This is the forearm of a robot that carries 300 kg, and 800 are needed a year. From the elbow axis (x forward, y along that axis, z up) it takes a reducer case at y −135 (270 spigot, 24 M10 on 302), a motor at y 125 (130 spigot, four M12 on 215), a plate with three motors at x −197 (seven M8, two 8 mm pins), a wrist flange at x 640 (226 spigot, twelve M8 on 210), and a hose carrier on z 174 (M8 at x −150 and 170, y ±45); nested shafts, 56 mm across, run along z −41 from a 90 × 18 bearing at x −121 to the wrist. Shaft seals sit ahead of that bearing (80 × 8) and in the wall behind the elbow reducer (35 × 7), and four M14 × 1.5 plugs serve the two oil baths. A 60 mm steel stop pin enters at x 297, z 95 from y −148 and takes 175 kN through an 80 mm long buffer, so 40 mm out from there; in normal running the arm sees 12 kN m of bending; it holds gear oil at up to 70 °C, gets hosed down, and must be light because the elbow drive has no torque to spare.

Low mass and a closed, oil-tight hollow point to a cored sand casting in aluminium A356, heat treated to T6 and then milled from five sides.

The body is a tube with 12 mm walls that tapers toward the wrist. The full 12 kN m gives about 12×10⁶ / (π/4 × 230² × 12) = 24 MPa in the plain tube. A crash on to the stop pin, 175 kN at 312 mm from the elbow axis, raises that to 110 MPa at most, still below the yield strength of about 170 MPa.

The stop is the hard spot. Its pin sits 120 mm deep in a boss that narrows from 112 mm to 102 mm at its mouth, and a 16 mm bulkhead ties that boss to the arm's walls. A 90 mm seat is too short: a crash presses its mouth with 175 000 × (6 × 40 + 4 × 90) / (60 × 90²) = 216 MPa, 46 MPa above the yield strength, which would crush the mouth and loosen the pin. At 120 mm the pressure is 175 000 × (6 × 40 + 4 × 120) / (60 × 120²) = 146 MPa, 24 MPa below the yield strength, and 16 mm of solid metal closes the seat's inner end. The pin has to fill the seat, so its designer is asked to make it 120 mm long behind the buffer, 30 mm more than a 90 mm seat takes. The pin is 0.08 mm tight. Warming by 50 K takes away (23 − 12)×10⁻⁶ × 50 × 60 = 0.033 mm, so it still holds at 70 °C.

A second bulkhead carries the shaft bearing and closes off the rear gear room. The bearing's seat is 19 mm deep for an 18 mm ring, so that the ring can float as the arm warms. Two pads on top lift the hose carrier clear of the tube.

CAD program (CadQuery, mm):

```python
"""Arm housing."""

import math
import cadquery as cq

ARM_DROP = 41
STOCK = 4  # on cast faces that are machined
DRAFT = math.tan(math.radians(2))
LEAD_IN = 0.8
HOUSED = 0.02  # N7, off the bore that holds a ball or roller bearing
PITCH = {3: 0.5, 4: 0.7, 5: 0.8, 6: 1, 8: 1.25, 10: 1.5, 12: 1.75, 14: 2, 16: 2, 20: 2.5, 24: 3}
REAM_RUN = 3  # the drill goes so much deeper than the reamer
CENTRE = [(0, 0)]
WAYS = {"+X": (1, 0, 0), "-X": (-1, 0, 0), "+Y": (0, 1, 0), "-Y": (0, -1, 0), "+Z": (0, 0, 1), "-Z": (0, 0, -1)}


def polar(radius, angle):
    return radius * math.cos(math.radians(angle)), radius * math.sin(math.radians(angle))


def ring(circle, count, start=0):
    """Places spaced evenly on a bolt circle."""
    return [polar(circle / 2, start + k * 360 / count) for k in range(count)]


def groups(circle, count, each, step, start=0):
    """Places on a bolt circle in evenly spaced groups."""
    return [polar(circle / 2, start + g * 360 / count + (k - (each - 1) / 2) * step) for g in range(count) for k in range(each)]


def facing(way, x=0, y=0, z=0):
    """The plane through a point that looks along an axis."""
    return cq.Plane((x, y, z), (0, 1, 0) if way[1] == "X" else (1, 0, 0), WAYS[way])


def shifted(plane, distance):
    """The plane moved along its normal."""
    return cq.Plane(plane.origin + plane.zDir * distance, plane.xDir, plane.zDir)


A3_GEAR_BODY, A3_GEAR_FLANGE_Z, A3_GEAR_CASE_AT = 270, (8, 70), ring(302, 24, 7.5)
MAIN_MOTOR = (130, 215, 12)  # spigot, bolt circle, bolt
SPIGOT_L = 4
STOP_BAR_D = 60
A3_FACE_H = 205
ARM_REAR = -197
ARM_FRONT = 640
ARM_ROWS = [(-203, 100, 141, 36, -226, 81, 36), (-100, 112, 137, 44, -222, 88, 44), (0, 122, 130, 54, -216, 96, 54), (110, 120, 126, 64, -206, 104, 64), (220, 108, 123, 74, -194, 112, 74),
            (330, 96, 121, 84, -182, 118, 84), (440, 88, 120, 95, -173, 119, 95), (545, 82, 119, 106, -165, 119, 106), (649, 77, 118, 116, -159, 118, 116)]
ARM_WALL = 12
ELBOW_R, A3_SEAT_Y, A3_MOTOR_Y = 168, -A3_FACE_H + A3_GEAR_FLANGE_Z[1], 125
WRIST_MODULE = 2.5
PINION_SHIFT = 12
STAGES = {"A4": (44, 24, 39), "A5": (44, 24, 141), "A6": (48, 36, 270)}  # wheel, pinion, angle
A4_X = -142
BULKHEAD = (-121, -91)
PLATE_BOLTS = [(s * y, z) for y, z in ((40, 127), (96, -37), (76, -105)) for s in (1, -1)] + [(0, -173)]
PLATE_PINS, PLATE_PIN_D, PLATE_PIN_L = [(-86, -70), (86, -70)], 8, 28  # they set the motors to the wheels
A3_STOP, A3_STOP_Y = polar(312, 17.7), -148
STOP_SUNK = 120  # a crash on the stop would crush the mouth of a seat of 90
STOP_BOSS = 112
STOP_WEB = 16
TRAY_PADS, TRAY_Z = [-150, 170], 174
TRAY_BOLTS = [(x, y) for x in TRAY_PADS for y in (-45, 45)]
ROOT_R = (113, 97)
ROOT_CIRCLE = 210
ROOT_BOLTS = groups(ROOT_CIRCLE, 2, 6, 18, 90)
PLUG_THREAD = (14, 1.5)


def radial(radius, angle, y):
    x, z = polar(1, angle)
    return (radius * x, y, radius * z), (x, 0, z)


OIL_PORTS = [*[(*radial(ELBOW_R, angle, -96), 42) for angle in (60, 120)], ((-174, 80, 100), (0, 0, 1), 46), ((-174, 30, -224), (0, 0, -1), 44)]


def turned(points, plane=cq.Plane.XY()):
    """A solid of revolution about the plane's normal, from (radius, z) or (radius, z, blend radius)."""
    section = cq.Wire.makePolygon([cq.Vector(p[0], p[1], 0) for p in points], close=True)
    for p in points:
        if len(p) > 2:
            corner = min(section.Vertices(), key=lambda v: math.dist(v.toTuple(), (p[0], p[1], 0)))
            section = section.fillet2D(p[2], [corner])
    upright = cq.Plane(plane.origin, plane.xDir, plane.yDir * -1)
    return cq.Workplane(upright).add(section.moved(cq.Location(upright))).toPending().revolve(360, (0, 0, 0), (0, 1, 0))


def tube_section(bore, d, z0, z1, edge):
    """A ring's section with its four edges broken."""
    r0, r1 = bore / 2, d / 2
    inside = [(r0 + edge, z1), (r0, z1 - edge), (r0, z0 + edge), (r0 + edge, z0)]
    return [(r1 - edge, z0), (r1, z0 + edge), (r1, z1 - edge), (r1 - edge, z1), *inside]


def outline(circles, inset=0.0):
    """Arcs of the circles (x, y, radius) joined by their tangents, set in by inset."""
    rounds = [(cq.Vector(x, y, 0), r - inset) for x, y, r in circles]
    normals = []
    for (a, ra), (b, rb) in zip(rounds, rounds[1:] + rounds[:1]):
        normals.append(math.degrees(math.atan2((b - a).y, (b - a).x) - math.acos((ra - rb) / (b - a).Length)))
    edges = []
    for k, (centre, r) in enumerate(rounds):
        sweep = (normals[k] - normals[k - 1]) % 360
        arc = [centre + cq.Vector(*polar(r, normals[k - 1] + sweep * f), 0) for f in (0, 0.5, 1)]
        after, r_after = rounds[(k + 1) % len(rounds)]
        edges += [cq.Edge.makeThreePointArc(*arc), cq.Edge.makeLine(arc[2], after + cq.Vector(*polar(r_after, normals[k]), 0))]
    return cq.Wire.assembleEdges(edges)


def slab(circles, plane, heights, edge):
    """An outline raised between two heights, with draft both ways from the parting and its end edges rounded."""
    low, high = heights
    steps = [(edge * (1 - math.sin(a)), edge * (1 - math.cos(a))) for a in (0, math.pi / 6, math.pi / 3, math.pi / 2)]
    # the steps run from the end of the flank to the end face
    rounded = [(edge - up, edge - back) for up, back in steps]
    levels = [(low + up, back) for up, back in steps[::-1]] + [(0, 0)] + [(high - up, back) for up, back in steps]
    return cq.Solid.makeLoft([outline(circles, back + DRAFT * abs(h)).moved(cq.Location(shifted(plane, h))) for h, back in levels], True)


def oblong(x0, x1, y0, y1, r):
    return [(x1 - r, y0 + r, r), (x1 - r, y1 - r, r), (x0 + r, y1 - r, r), (x0 + r, y0 + r, r)]


def peg(plane, d, heights, at=(0, 0)):
    """A round boss or core print along the pull, with draft; d is its width at its first height."""
    levels = sorted(heights)
    section = [(0, levels[0]), *[(d / 2 - DRAFT * abs(h - heights[0]), h) for h in levels], (0, levels[-1])]
    return turned(section, cq.Plane(plane.toWorldCoords((*at, 0)), plane.xDir, plane.zDir))


def log(plane, d, low, high):
    """A round boss or core print that lies in the parting."""
    return cq.Workplane(shifted(plane, low)).circle(d / 2).extrude(high - low)


def drafted(low, high, reach=250):
    """The room between two end faces that fall away from the parting."""
    fall = 0.6 * DRAFT * reach
    ends = [(low + fall, -reach), (low, 0), (low + fall, reach), (high - fall, reach), (high, 0), (high - fall, -reach)]
    return cq.Workplane("XY").polyline(ends).close().extrude(reach, both=True)


def placed(tool, face, at):
    """Copies of a tool at places on a face."""
    return cq.Compound.makeCompound([tool.val().moved(cq.Location(face) * cq.Location(cq.Vector(x, y, 0))) for x, y in at])


def seat(face, d, depth=0, over=STOCK + 2, at=CENTRE, fit=False):
    """What a machined seat takes away."""
    r = d / 2
    mouth = [(r, over)]
    if fit:
        mouth = [(r, -LEAD_IN), (r + LEAD_IN, 0)]
        if over:
            mouth.append((r + LEAD_IN, over))
    return placed(turned([(0, -depth), (r, -depth), *mouth, (0, over)]), face, at)


def holes(face, at, d, depth, finish="", through=False, pitch=0, point=0.36):
    """What drilled, tapped or reamed holes take away."""
    r = d / 2
    if through:
        return placed(turned([(0, -depth - 1), (r, -depth - 1), (r, 0.5), (0, 0.5)]), face, at)
    if not finish:
        return placed(turned([(0, -depth - point * r), (r, -depth), (r, 0.5), (0, 0.5)]), face, at)
    if finish == "tap":
        pitch = pitch or PITCH[d]
        core, end = r - pitch / 2, -depth - 3 * pitch
    else:
        core, end = (math.floor(d) - 0.3) / 2, -depth - REAM_RUN
    return placed(turned([(0, end - point * core), (core, end), (core, -depth), (r, -depth), (r, 0.5), (0, 0.5)]), face, at)


def machine(body, cuts):
    """Takes seats and holes out of the part."""
    for cut in cuts:
        body = body.cut(cut)
    return body


def motor_seat(face, motor, depth=SPIGOT_L + 1):
    """The spigot recess and four threads of a servo motor's flange."""
    spigot, circle, bolt = motor
    return [seat(face, spigot, depth, 0, fit=True), holes(face, ring(circle, 4, 45), bolt, 20, "tap")]


def oil_holes():
    faces = [(cq.Plane(mouth, (0, 1, 0), out), depth) for mouth, out, depth in OIL_PORTS]
    return [cut for face, depth in faces for cut in (holes(face, CENTRE, 10, depth, point=0.6), holes(face, CENTRE, PLUG_THREAD[0], 16, "tap", pitch=PLUG_THREAD[1], point=0.6))]


def seen_from_behind(places):
    return [(u, -v) for u, v in places]


ARM_REAR_FACE, ARM_FRONT_FACE = facing("-X", ARM_REAR, z=-ARM_DROP), facing("+X", ARM_FRONT, z=-ARM_DROP)
A3_SEAT_FACE, A3_MOTOR_FACE = facing("-Y", y=A3_SEAT_Y), facing("+Y", y=A3_MOTOR_Y)
A3_STOP_FACE = facing("-Y", A3_STOP[0], A3_STOP_Y, A3_STOP[1])
A3_WET_BOLT = min(at for at in A3_GEAR_CASE_AT if at[1] > 0)  # its hole opens into the rear gear room, and its thread is sealed
ARM_CUTS = [
    seat(A3_SEAT_FACE, 2 * ELBOW_R + 14, over=STOCK + 4),
    seat(A3_SEAT_FACE, A3_GEAR_BODY, 36, 0, fit=True),
    holes(A3_SEAT_FACE, [at for at in A3_GEAR_CASE_AT if at != A3_WET_BOLT], 10, 21, "tap"),
    holes(A3_SEAT_FACE, [A3_WET_BOLT], 10, 22, "tap", True),
    seat(A3_STOP_FACE, STOP_BOSS),
    seat(A3_STOP_FACE, STOP_BAR_D, STOP_SUNK, 0, fit=True),
    seat(shifted(A3_SEAT_FACE, -41), 35, 7, 2, fit=True),
    seat(shifted(A3_SEAT_FACE, -48), 28, 12, 0),
    seat(A3_MOTOR_FACE, 270, over=17),
    *motor_seat(A3_MOTOR_FACE, MAIN_MOTOR),
    seat(ARM_REAR_FACE, 430, over=STOCK + 6),
    seat(facing("-X", BULKHEAD[0], z=-ARM_DROP), 104, over=2),
    seat(facing("-X", BULKHEAD[0], z=-ARM_DROP), 90 - HOUSED, 19, 0, fit=True),  # 1 deeper than its bearing, which floats as the arm warms
    seat(facing("-X", BULKHEAD[0] + 19, z=-ARM_DROP), 80, 8, 0),
    holes(ARM_REAR_FACE, seen_from_behind(PLATE_BOLTS), 8, 16, "tap"),
    holes(ARM_REAR_FACE, seen_from_behind(PLATE_PINS), PLATE_PIN_D, PLATE_PIN_L / 2, "ream"),
    seat(shifted(ARM_FRONT_FACE, 3), 250, over=STOCK + 6),
    seat(shifted(ARM_FRONT_FACE, 3), 2 * ROOT_R[0], 3, 0, fit=True),
    holes(ARM_FRONT_FACE, ROOT_BOLTS, 8, 22, "tap"),
    seat(facing("+Z", z=TRAY_Z), 150, at=[(x, 0) for x in TRAY_PADS]),
    holes(facing("+Z", z=TRAY_Z), TRAY_BOLTS, 8, 14, "tap"),
]


def arm_section(row, wall=0.0):
    """The arm's outline across x; top and bottom are crowned for draft"""
    x, top, top_w, top_r, bottom, bottom_w, bottom_r = row
    high, low = (top_w - top_r, top - top_r, top_r), (bottom_w - bottom_r, bottom + bottom_r, bottom_r)
    wire = outline([high, (-high[0], *high[1:]), (-low[0], *low[1:]), low], wall)
    edges = list(wire)
    start = (edges[0].Length() + edges[1].Length() / 2) / wire.Length()
    points = [wire.positionAt((start + k / 36) % 1) for k in range(36)]
    middle = (top + bottom) / 2
    crown = lambda p: 1.2 * DRAFT * min(abs(p.x), high[0] if p.y > middle else low[0]) * (p.y - middle) / (top - middle)
    spline = cq.Edge.makeSpline([cq.Vector(x, p.x, p.y - crown(p)) for p in points], periodic=True, parameters=list(range(37)))
    return cq.Wire.assembleEdges([spline])


def arm_outside():
    side = facing("+Y")
    arm = (
        cq.Workplane(obj=cq.Solid.makeLoft([arm_section(row) for row in ARM_ROWS]))
        .intersect(drafted(ARM_REAR - 5, ARM_FRONT + 8))
        .union(turned([(0, A3_SEAT_Y - STOCK), (ELBOW_R - 2, A3_SEAT_Y - STOCK), (ELBOW_R + 2, -5), (ELBOW_R + 2, 0), (150, 96, 40), (128, A3_MOTOR_Y + STOCK + 4), (0, A3_MOTOR_Y + STOCK + 4)], side))
    )
    for x in TRAY_PADS:
        arm = arm.union(slab(oblong(x - 20, x + 20, 60, TRAY_Z + STOCK + 1, 8), facing("-Y"), (-62, 62), 5))
    return (
        arm.union(peg(facing("-Y"), STOP_BOSS, (0, STOCK - A3_STOP_Y), A3_STOP))
        .cut(peg(A3_STOP_FACE, STOP_BAR_D - 7, (STOCK, STOCK - STOP_SUNK)))
        .cut(turned([(0, -150), (131, -150), (129, A3_SEAT_Y + 41, 3), (0, A3_SEAT_Y + 41)], side))  # room for the A3 reducer
    )


def arm_cores():
    """The hollow from the rear gear room to the wrist, with a bulkhead for the outer shaft's bearing and one under the stop."""
    side, along = facing("+Y"), facing("+X", z=-ARM_DROP)
    pinions = []
    for name, (wheel, pinion, angle) in STAGES.items():
        shift = PINION_SHIFT / 2 * (name != "A6")
        pinions.append((*polar(WRIST_MODULE * (wheel + pinion) / 2 + shift, angle), WRIST_MODULE * (pinion / 2 + 1) + 5 + shift))
    gear_room = outline(pinions).moved(cq.Location(shifted(along, A4_X - 2)))
    wheel_room = outline([pinions[0], (0, 0, 66)], 1).moved(cq.Location(shifted(along, BULKHEAD[0] - 1)))
    return (
        cq.Workplane(obj=cq.Solid.makeLoft([arm_section(row, ARM_WALL) for row in ARM_ROWS]))
        .union(turned([(0, -84), (ELBOW_R - 10, -84, 8), (ELBOW_R - 8, 0), (140, 92, 12), (0, 92)], side))
        .cut(turned([(0, -160), (ELBOW_R + 12, -160), (ELBOW_R + 12, A3_SEAT_Y + 53, 10), (0, A3_SEAT_Y + 53)], side))
        .cut(turned([(0, 160), (136, 160), (136, A3_MOTOR_Y - 30, 10), (0, A3_MOTOR_Y - 30)], side))
        .cut(peg(facing("-Y"), STOP_BOSS - 14, (160, -A3_STOP_Y - STOP_SUNK - 16), A3_STOP))
        .cut(turned(tube_section(120, 500, A3_STOP[0] - STOP_WEB / 2, A3_STOP[0] + STOP_WEB / 2, 3), along))
        .intersect(cq.Workplane("XY", origin=(BULKHEAD[1], 0, 0)).box(ARM_FRONT - 34 - BULKHEAD[1], 600, 600, centered=(False, True, True)))
        .union(peg(side, 64, (70, A3_MOTOR_Y + 45)))
        .union(log(along, 176, ARM_FRONT - 50, ARM_FRONT + 70))
        .union(log(along, 72, BULKHEAD[0] - 10, BULKHEAD[1] + 10))
        .union(cq.Solid.extrudeLinear(gear_room, [], cq.Vector(-(A4_X - 2 - ARM_REAR + 55), 0, 0)))
        .union(cq.Solid.extrudeLinear(wheel_room, [], cq.Vector(-30, 0, 0)))
    )


result = machine(arm_outside().cut(arm_cores()), ARM_CUTS + oil_holes())
```
